Output member of a model-aircraft servo: it takes the gear train's torque and turns the control arm. Heights are from the servo's base.

- Driven by 15 teeth, module 0.4, 20°, shift +0.4, at 9.2 mm centres, height 19.8 to 23; ratio 31:15
- Above that pinion, its wheel, 11.3 mm across, reaches up to 25.2
- Lower bearing 5 x 8 x 2 mm, base at 18.3, fixed by its bore
- Upper bearing 6 x 10 x 2.5 mm, base at 25.4, fixed by its outside
- Housing wall 6.6 mm from the axis
- Fixed stop faces 68° either side of the pinion's direction, from 5.1 mm radius, above 23; travel 200°
- Sensor coupler, 5.2 x 3.6 x 1.8 mm with round ends, to be held from below
- Arm: standard 25-tooth, 5.9 mm spline from 30.5 to 33.9, M3 screw entering 4.2 mm
- Shaft seal: O-ring 6 x 1.8 mm, squeezed between the housing's roof at 28.9 and the arm's hub at 30.5; it pushes the arm up, and the shaft with it
- 0.43 N m at stall, with 22.6 N of side pull at 34.8
- 30,000 a year

One piece joins wheel, shaft, spline and stop, so stall torque crosses no joint. It is metal-injection moulded in 42CrMo4, since the stop tab covers some tooth gaps and blocks a hob. Tempering to 34 HRC suits the M3 thread; both bearing fits are ground.

The lower bearing sits inside the gear, in an 8.004 mm bore within a 10 mm skirt. This saves height and spreads the supports to 7.35 mm. A 6.8 mm collar bears on the upper inner ring and still clears the neighbouring wheel by 0.15 mm. An undercut beside it gives the grinding wheel its run-out.

The tab spans 24° at 6.3 mm radius, so its edges reach the stop faces after 200° of travel.

The coupler's pocket ends at 22.5 mm and the screw hole just above the undercut, so the shaft is solid between them. The weakest section in torsion is the spline's root, 4.93 mm across round a 3 mm thread: 21 MPa.

CAD program (CadQuery, mm):

```python
"""Output gear."""

import math
import cadquery as cq


class Teeth:
    def __init__(self, module, count, shift, backlash=0, angle=20):
        self.module, self.count, self.shift = module, count, shift
        self.backlash, self.angle = backlash, angle


LEAD_IN = 0.3
RING_SLIP = 0.004
WALL = 1
ROOF = 28.9
SHIFT, DEDENDUM, ROOT_R = 0.4, 1.3, 0.4  # in modules
SLOW_BACKLASH = 0.025
OUTPUT_WHEEL = Teeth(0.4, 31, -SHIFT, SLOW_BACKLASH / 2)
OUTPUT_Z, OUTPUT_T = 19.7, 3
UPPER_BEARING, LOWER_BEARING = (6, 10, 2.5), (5, 8, 2)  # MR106 and MR85: bore, outside, width
UPPER_BEARING_Z, LOWER_BEARING_Z = ROOF - WALL - UPPER_BEARING[2], 18.3
RACE_T = 0.5
RACE_RELIEF = 0.2
SHAFT_FLOAT = 0.2  # over the lower bearing; the seal draws the shaft up against the upper one
SKIRT_Z = LOWER_BEARING_Z + SHAFT_FLOAT
SKIRT_D = 10
COLLAR_D = 6.8
UNDERCUT_D, UNDERCUT_W, JOURNAL_END_D = 5.7, 0.5, 5.95  # where the ground journal meets the collar, and the spline
SPLINE = Teeth(0.22, 25, 0, 0.02, 30)  # 25-tooth servo spline, 5.9 across
SPLINE_FROM = 30.3
SHAFT_TOP = 33.9
SPLINE_NOSE_D = 4.8
SHAFT_TAP_L, SHAFT_DRILL_D, SHAFT_DRILL_L = 6.2, 2.5, 7.5
STOP_REACH, STOP_SPAN, STOP_TOP = 6.3, 24, 25  # a tab on the output wheel: radius, degrees, height
JOURNAL_D, LOWER_SEAT_D = UPPER_BEARING[0] - RING_SLIP, LOWER_BEARING[1] + RING_SLIP
COUPLER_L = 5.2
COUPLER_W = 3.6
COUPLER_T = 1.8
COUPLER_Z = SKIRT_Z + LOWER_BEARING[2] + RACE_RELIEF
ARM_SCREW_D = 3


def tan(degrees):
    return math.tan(math.radians(degrees))


def polar(radius, angle):
    return radius * math.cos(angle), radius * math.sin(angle)


def tip_d(teeth):
    return teeth.module * (teeth.count + 2 + 2 * teeth.shift)


def root_d(teeth):
    return teeth.module * (teeth.count - 2 * DEDENDUM + 2 * teeth.shift)


def half_tooth(teeth, radius):
    """Half the angle that an involute tooth covers at this radius."""
    pressure, pitch_r = math.radians(teeth.angle), teeth.module * teeth.count / 2
    thickness = teeth.module * (math.pi / 2 + 2 * teeth.shift * math.tan(pressure)) - teeth.backlash
    roll = math.acos(min(1, pitch_r * math.cos(pressure) / radius))
    return thickness / (2 * pitch_r) + math.tan(pressure) - pressure - math.tan(roll) + roll


def gear_outline(teeth, z):
    """An involute gear with round roots, and a tooth on +X."""
    root, tip, step = root_d(teeth) / 2, tip_d(teeth) / 2, 2 * math.pi / teeth.count
    foot = max(root + ROOT_R * teeth.module, teeth.module * teeth.count / 2 * math.cos(math.radians(teeth.angle)))
    flank = [(r, half_tooth(teeth, r)) for r in (foot, (foot + tip) / 2, tip)]
    outline = cq.Workplane("XY", origin=(0, 0, z)).moveTo(*polar(foot, -flank[0][1]))
    for middle in (k * step for k in range(teeth.count)):
        rising = [polar(r, middle - half) for r, half in flank]
        falling = [polar(r, middle + half) for r, half in flank]
        outline = (
            outline.threePointArc(rising[1], rising[2])
            .threePointArc(polar(tip, middle), falling[2])
            .threePointArc(falling[1], falling[0])
            .threePointArc(polar(root, middle + step / 2), polar(foot, middle + step - flank[0][1]))
        )
    return outline.close()


def turned(points, angle=360):
    """A turned solid, its outline given as (diameter, z)."""
    outline = cq.Workplane("XZ").polyline([(d / 2, z) for d, z in points]).close()
    return outline.revolve(angle, (0, 0, 0), (0, 1, 0))


def tip_relief(diameter, z, way, size=LEAD_IN):
    """What a chamfer takes off the end at z of a shaft or pinion that runs from there along way."""
    return turned([(diameter - 2 * size, z), (diameter + size, z + way * 1.5 * size), (diameter + size, z)])


def stop_tab():
    """A sector toward -Y, which stands on the output wheel."""
    tab = turned([(0, OUTPUT_Z + OUTPUT_T), (2 * STOP_REACH, OUTPUT_Z + OUTPUT_T), (2 * STOP_REACH, STOP_TOP), (0, STOP_TOP)], STOP_SPAN)
    return tab.rotate((0, 0, 0), (0, 0, 1), -90 - STOP_SPAN / 2)


seat_top, relief = SKIRT_Z + LOWER_BEARING[2], LOWER_BEARING[1] - 2 * RACE_T
journal_z = UPPER_BEARING_Z + UNDERCUT_W

# Skirt, collar, undercut and journal, whose lead-in runs down to the spline's tips
gear = turned([(0, SKIRT_Z), (SKIRT_D, SKIRT_Z), (SKIRT_D, OUTPUT_Z), (COLLAR_D, OUTPUT_Z), (COLLAR_D, UPPER_BEARING_Z), (UNDERCUT_D, UPPER_BEARING_Z), (UNDERCUT_D, journal_z),
               (JOURNAL_D, journal_z), (JOURNAL_D, SPLINE_FROM - LEAD_IN), (JOURNAL_END_D, SPLINE_FROM), (0, SPLINE_FROM)])
gear = gear.union(gear_outline(OUTPUT_WHEEL, OUTPUT_Z).extrude(OUTPUT_T))
gear = gear.union(stop_tab())

# Spline, with a lead-in
gear = gear.union(gear_outline(SPLINE, SPLINE_FROM).extrude(SHAFT_TOP - SPLINE_FROM))
gear = gear.cut(tip_relief(tip_d(SPLINE), SHAFT_TOP, -1, (tip_d(SPLINE) - SPLINE_NOSE_D) / 2))

# M3 hole for the arm screw
drill_end = SHAFT_TOP - SHAFT_DRILL_L
gear = gear.cut(turned([(0, SHAFT_TOP), (ARM_SCREW_D, SHAFT_TOP), (ARM_SCREW_D, SHAFT_TOP - SHAFT_TAP_L), (SHAFT_DRILL_D, SHAFT_TOP - SHAFT_TAP_L), (SHAFT_DRILL_D, drill_end),
                        (0, drill_end - SHAFT_DRILL_D / 2 / tan(70))]))

# Seat of the MR85 bearing, and the coupler's pocket
gear = gear.cut(turned([(0, SKIRT_Z), (LOWER_SEAT_D + 2 * LEAD_IN, SKIRT_Z), (LOWER_SEAT_D, SKIRT_Z + LEAD_IN), (LOWER_SEAT_D, seat_top), (relief, seat_top),
                        (relief, COUPLER_Z), (0, COUPLER_Z)]))
gear = gear.cut(cq.Workplane("XY", origin=(0, 0, COUPLER_Z)).slot2D(COUPLER_L, COUPLER_W).extrude(COUPLER_T))

result = gear
```
